- Finger screw that locks the slider of a hand caliper by pressing a bronze leaf onto the beam.
- Datum: outer face of the slider's upper rail.
- Tapped hole M2.5 × 0.45 through the 4 mm rail, countersunk to 3 mm at the mouth.
- The leaf's surface lies 4.62 mm inside the datum.
- On a bench the caliper's tail rests on its end stop. With the beam level, the bench's surface is 3.66 mm from the screw's axis, and the screw must not lift the caliper further.
- Turned with 0.05 N·m by oily fingers, it must hold the slider against 10 N. Half a turn frees it.
- Coolant and sweat.
- 50,000 a year.

All the finger's torque should end in the clamp, so the head must never seat on the rail. The shank is 5.3 mm long. Its tip meets the leaf with the head still 0.68 mm clear.

The head is 7 mm across, just inside the 7.3 mm that the bench allows, and 4.8 mm high. Sixteen flutes, 0.3 mm deep, give oily fingers a grip. At 0.05 N·m the clamp force is about 50 / 0.4 = 125 N, which holds roughly 27 N over two oiled faces.

C10C is cold headed, the thread is rolled and the flutes are milled. Nickel plating protects it from sweat. The tip is flat, with a small chamfer to start the thread.

The model, in CadQuery:

```python
"""Lock screw. z runs outward from the head's underside, which lies 0.68 mm outside the rail's outer face when the screw is tight."""

import cadquery as cq

LOCK_HEAD, LOCK_HIGH, LOCK_CHAMFER = 7, 4.8, 0.7
LOCK_FLUTES, FLUTE_D, FLUTE_DEEP = 16, 1.2, 0.3
FLUTE_RING = (LOCK_HEAD + FLUTE_D) / 2 - FLUTE_DEEP
LOCK_D = 2.5
LOCK_PITCH = 0.45
LOCK_L = 5.3

head = (
    cq.Workplane("XY")
    .circle(LOCK_HEAD / 2)
    .extrude(LOCK_HIGH)
    .edges("%CIRCLE")
    .chamfer(LOCK_CHAMFER)
)
flutes = (
    cq.Workplane("XY")
    .polarArray(FLUTE_RING, 0, 360, LOCK_FLUTES)
    .circle(FLUTE_D / 2)
    .extrude(LOCK_HIGH)
)
shank = (
    cq.Workplane("XY")
    .circle(LOCK_D / 2)
    .extrude(-LOCK_L)
    .faces("<Z")
    .edges()
    .chamfer(LOCK_PITCH / 2)
)

result = head.cut(flutes).union(shank)
```
